On the left of a waiter robot, the base cover and the body cover both need a hold on the steel frame. One piece does this. Measure from the robot's middle (x left, y back) and from the top of the battery shelf.

- Shelf: two M4 threads at x 186, y −30 and 38.
- Base cover: its collar has 3 mm walls, a flat ledge whose underside lies 58 mm up, and a side wall leaning 3 degrees, 173 mm out at the ledge's top and wider below. The wall ends about 33 mm up, where the cover spreads out over the shelf screws. One M4 screw enters that wall square to it, at y −25, 47 mm up.
- Body cover: one M4 screw comes down through the ledge at x 157, y 44.
- Both upper screws need threads here; nobody can reach behind.
- Load: a 100 N hand push on the covers.
- 150 a year.

Three faces are needed: one on the shelf, one against the leaning wall and one under the ledge. A Z bent from one laser-cut strip gives all three without welding. I take 4 mm S235, so that the M4 threads have 5.7 turns, with 4 mm inside bends.

The foot runs outward to the shelf screws. The web bends up by 87 degrees instead of 90, so it lies flat on the collar's drafted wall. The top turns inward under the ledge, with 16 mm of flat for the body cover's screw. The edge of the collar screw's hole lies only 1.6 mm from the upper bend, and that of the body cover's screw 3.6 mm. Cut in the flat strip, both would be pulled oval, so the laser leaves them out, and they are drilled 3.3 mm and tapped M4 after bending. The program shows the finished threads, at their nominal 4 mm.

The screws spread over 74 mm in y, so the strip is 90 mm wide. If the full 100 N acts at the top, the web's root sees 100 × 58 = 5,800 N mm. Its section modulus is 90 × 4² / 6 = 240 mm³, which gives 24 MPa.

The part in FreeCAD (millimetres):

```python
"""Left skirt stay."""

import FreeCAD as App
import Part
from FreeCAD import Vector
from math import cos, pi, radians, sin, tan

WALL = 3  # wall of every formed shell
DRAFT = 3
COLLAR_TOP = 200
COLLAR_WIDTH = 346
SPINE_Y = 40  # the side seams, the neck and the head's centre
PLATE_T = 4
BEND_R = 4
CLEAR = {2.5: 2.9, 3: 3.4, 4: 4.5, 5: 5.5, 6: 6.6}  # clearance holes
SHELF_TOP = 139
COLLAR_SCREW_Y = -25
COLLAR_SCREW_Z = 186
STAY_X = 186
STAY_YS = (-30, 38)
LUG_SCREW_Y = 4
LUGS = {  # foot's height, top, inner edge, upright's face, screw's x, heights of the back shells' screws
    "foot": (COLLAR_TOP, 232, 147, 168, 157, (219,)),
}


def holes(shape, points, diameter, way=Vector(0, 0, 1), depth=PLATE_T + 1, above=PLATE_T + 1):
    """Cuts holes at the points, along an axis that points out of the sheet."""
    return shape.cut([Part.makeCylinder(diameter / 2, depth + above, p - way * depth, way) for p in points])


def round_corners(shape, x, radius):
    """Rounds the two upright corners of the sheet's end at x."""
    corners = [e for e in shape.Edges if abs(e.CenterOfMass.x - x) < 1e-3 and abs(e.Length - PLATE_T) < 1e-3]
    return shape.makeFillet(radius, corners)


def make_left_skirt_stay():
    """Stands on the battery shelf, and carries the skirt's collar and the belly's foot. Its origin lies on the shelf, in the middle of the robot."""
    y, width, lean = (STAY_YS[0] + STAY_YS[1]) / 2, 90, radians(DRAFT)
    rise = COLLAR_TOP - WALL - SHELF_TOP
    wall = COLLAR_WIDTH / 2 + (COLLAR_TOP - SHELF_TOP - PLATE_T) * tan(lean) - WALL / cos(lean)
    heel = wall + BEND_R * tan((pi / 2 - lean) / 2)
    web = (rise - PLATE_T - (PLATE_T + 2 * BEND_R) * (1 - sin(lean))) / cos(lean)

    # Side view of the bent sheet
    inner, outer = BEND_R, BEND_R + PLATE_T
    out = Vector(cos(lean), 0, sin(lean))  # normal of the web
    along = Vector(-sin(lean), 0, cos(lean))
    low = Vector(heel, y - width / 2, outer)  # centres of the two bends
    high = low - out * (inner + outer) + along * web
    end = STAY_X + 10
    toe = high.x - 16
    middle = (pi / 2 + lean) / 2
    low_middle = Vector(-cos(middle), 0, -sin(middle))
    # The lower bend turns from straight down to the web's back
    low_middle = (Vector(0, 0, -1) - out).normalize()
    high_middle = (Vector(0, 0, 1) + out).normalize()

    def line(a, b):
        return Part.LineSegment(a, b).toShape()

    def bend(centre, radius, start, mid, stop):
        return Part.Arc(centre + start * radius, centre + mid * radius, centre + stop * radius).toShape()

    down, up = Vector(0, 0, -1), Vector(0, 0, 1)
    back = out * -1
    end_low = Vector(end, low.y, 0)
    end_high = Vector(end, low.y, PLATE_T)
    toe_low = Vector(toe, low.y, high.z + inner)
    toe_high = Vector(toe, low.y, high.z + outer)
    profile = Part.Wire([
        line(end_low, low + down * outer),
        bend(low, outer, down, low_middle, back),
        line(low + back * outer, high + out * inner),
        bend(high, inner, out, high_middle, up),
        line(high + up * inner, toe_low),
        line(toe_low, toe_high),
        line(toe_high, high + up * outer),
        bend(high, outer, up, high_middle, out),
        line(high + out * outer, low + back * inner),
        bend(low, inner, back, low_middle, down),
        line(low + down * inner, end_high),
        line(end_high, end_low),
    ])
    stay = Part.Face(profile).extrude(Vector(0, width, 0))
    stay = round_corners(stay, end, 5)
    stay = round_corners(stay, toe, 4)

    stay = holes(stay, [Vector(STAY_X, screw_y, 0) for screw_y in STAY_YS], CLEAR[4])
    # Two M4 threads, drawn at 4: not cut in the flat strip, but drilled 3.3 and tapped after bending
    collar_screw = Vector(COLLAR_WIDTH / 2 + (COLLAR_TOP - COLLAR_SCREW_Z) * tan(lean), COLLAR_SCREW_Y, COLLAR_SCREW_Z - SHELF_TOP)
    stay = holes(stay, [collar_screw], 4, way=out, depth=WALL + PLATE_T + 1)
    stay = holes(stay, [Vector(LUGS["foot"][4], SPINE_Y + LUG_SCREW_Y, rise)], 4)
    return stay


result = make_left_skirt_stay()
Part.show(result)
```
